Under each rear motor of a small drone, a leg closes the motor's cup and stands on the ground 23 mm below the cup's edge; 60,000 a year. From the motor's axis at that edge, the cup is 23.4 mm across outside and 20.8 mm inside, and its two bosses for 1.4 x 5 thread-forming screws end 1.4 mm above the edge, 7.7 mm from the axis and 120° to each side of the leg. The leg also holds a lamp, 3.2 mm from the axis on the side away from the leg, which has a lens 3.5 mm across with a 4.8 mm flange and a board of 6 x 9.4 mm lying 1.4 mm above the edge, and it takes a rubber foot 6.5 mm high with a 2.15 mm peg; a clumsy landing puts 14 N on the foot from any side.

Cover and leg are one piece, since both hang on the same two screws. A 1.6 mm plate closes the cup, and a low spigot, 20.5 mm across, centres it.

The leg is hollow with 1 mm walls, open at the top so the core pulls out. It tapers from 8.6 x 10.4 mm at the plate toward the foot, and a small cove eases it into the plate. If all 14 N came sideways at the ground, 21 mm below the plate, the root would see 300 N·mm on a section modulus of about 69 mm³, about 4 MPa. ABS carries that, so I mould it in ABS.

The leg ends 6.5 mm above ground in a 2 mm floor with a 2.2 mm hole for the foot's peg. The lens drops into its window from inside and rests on its flange, and two ledges hold the lamp's board. The screw heads sink into the plate.

The model, in CadQuery:

```python
"""Short leg."""

from math import cos, radians, sin, tan
import cadquery as cq

SIDES = (1, -1)  # the two sides of the leg
SMALL_CLEAR = 1.6
SMALL_HEAD_ROOM = 3.0
SMALL_BOSS = 3.0
PIN_PLAY = 0.15  # of the spigot in the cup, all round
TIP_UNDER = 23
CUP_FOOT_R = 11.7
CUP_BORE = 19.8
LEG_SCREW_R = 7.7
LEG_SCREW_ANGLE = 120
LEG_PLATE, LEG_SPIGOT, LEG_SEAT, LAMP_Z = 1.6, 0.6, 1.4, 1.4
LEG_BLEND = [(0, 1), (0.5, 0.5), (1.4, 0.15), (2.5, 0)]  # depth under the plate, and spread
FOOT_PEG, FOOT_HIGH = 2.2, 6.5
LEG_ROOT, LEG_FOOT, LEG_CORNER = (6.4, 8.6, 10.4), (5.6, 5.2, 6.2), 2.4  # root and foot: distance from the motor's axis, depth, width
LAMP_X, LAMP_D, LENS_FLANGE = -3.2, 3.6, 0.6
LAMP_BOARD = (6, 9.4, 0.8)
LEG_END = FOOT_HIGH - TIP_UNDER


def slope(angle):
    return tan(radians(angle))


def polar(r, angle):
    return r * cos(radians(angle)), r * sin(radians(angle))


def oblong(wide, long, r, z=0, x=0, y=0):
    """A rectangle with round corners, lying at height z."""
    u, v = wide / 2, long / 2
    frame = cq.Wire.makePolygon([cq.Vector(*p) for p in [(-u, -v, 0), (u, -v, 0), (u, v, 0), (-u, v, 0)]], close=True)
    return frame.fillet2D(r, frame.Vertices()).moved(cq.Location(cq.Vector(x, y, z)))


def post(points, d, z0, z1, draft=0):
    """A round boss or cored hole at each point: d across at z0, narrowing toward z1."""
    high, base, way = abs(z1 - z0), cq.Vector(0, 0, z0), cq.Vector(0, 0, z1 - z0)
    if draft:
        solid = cq.Solid.makeCone(d / 2, d / 2 - high * slope(draft), high, base, way)
    else:
        solid = cq.Solid.makeCylinder(d / 2, high, base, way)
    return cq.Workplane("XY").pushPoints(points).eachpoint(lambda loc: solid.moved(loc))


LEG_SCREWS = [polar(LEG_SCREW_R, s * LEG_SCREW_ANGLE) for s in SIDES]


def leg_place(z):
    """The leg's distance from the motor's axis, depth and width at height z."""
    t = (-z - LEG_PLATE) / (TIP_UNDER - LEG_PLATE)
    return [a + (b - a) * t for a, b in zip(LEG_ROOT, LEG_FOOT)]


def leg_section(z, inset=0.0, shift=0.0):
    """A leg's section, at height z from the cup's lower edge, negative below it."""
    x, deep, wide = leg_place(z)
    return oblong(deep - 2 * inset, wide - 2 * inset, max(LEG_CORNER - inset, 0.4), z, x + shift)


def leg_hollow(wall=1.0):
    return cq.Solid.makeLoft([leg_section(1, wall), leg_section(LEG_END + 2 * wall, wall)], True)


def leg_piece():
    """A hollow leg on the plate that closes the cup; a spigot centres it in the cup's bore."""
    spigot = (CUP_BORE + 1 - 2 * PIN_PLAY) / 2
    piece = (
        cq.Workplane("XZ")
        .polyline([(0, LEG_SPIGOT), (spigot - 0.1, LEG_SPIGOT), (spigot, 0), (CUP_FOOT_R, 0), (CUP_FOOT_R, -0.6), (CUP_FOOT_R - 0.25, -LEG_PLATE), (0, -LEG_PLATE)])
        .close()
        .revolve(360, (0, 0, 0), (0, 1, 0))
    )
    less = LEG_SPIGOT * slope(8)
    flat = (
        cq.Workplane("XY", origin=(spigot, 0, LEG_SPIGOT))
        .rect(6, 2 * spigot)
        .workplane(offset=-LEG_SPIGOT)
        .rect(6 - 2 * less, 2 * spigot - 2 * less)
        .loft(ruled=True)
    )
    piece = piece.cut(flat)

    blend = [leg_section(-LEG_PLATE - z, -spread, -spread) for z, spread in LEG_BLEND]
    leg = cq.Solid.makeLoft([*blend, leg_section(LEG_END)], True)
    piece = piece.union(cq.Workplane(obj=leg)).cut(cq.Workplane(obj=leg_hollow()))
    piece = piece.cut(post([(leg_place(LEG_END)[0], 0)], FOOT_PEG, LEG_END - 1, LEG_END + 3))

    # Screw seats, the lamp's window and the ledges for its board
    piece = piece.union(post(LEG_SCREWS, SMALL_BOSS + 2, 0, LEG_SEAT, 6))
    piece = piece.cut(post([(LAMP_X, 0)], LAMP_D, -LEG_PLATE, 0))
    piece = piece.cut(post([(LAMP_X, 0)], LAMP_D + 2 * LENS_FLANGE + 0.4, LEG_SPIGOT, 0, 6))
    ledges = (
        cq.Workplane("XY", origin=(LAMP_X, 0, 0))
        .rarray(1, LAMP_BOARD[1] - 0.6, 1, 2)
        .rect(LAMP_BOARD[0] - 2, 2)
        .extrude(LAMP_Z, taper=6)
    )
    piece = piece.union(ledges)
    piece = piece.cut(post(LEG_SCREWS, SMALL_HEAD_ROOM + 0.2, -LEG_PLATE, LEG_SEAT - 1.8, 6))
    return piece.cut(post(LEG_SCREWS, SMALL_CLEAR + 0.1, -LEG_PLATE, LEG_SEAT))


result = leg_piece()
```
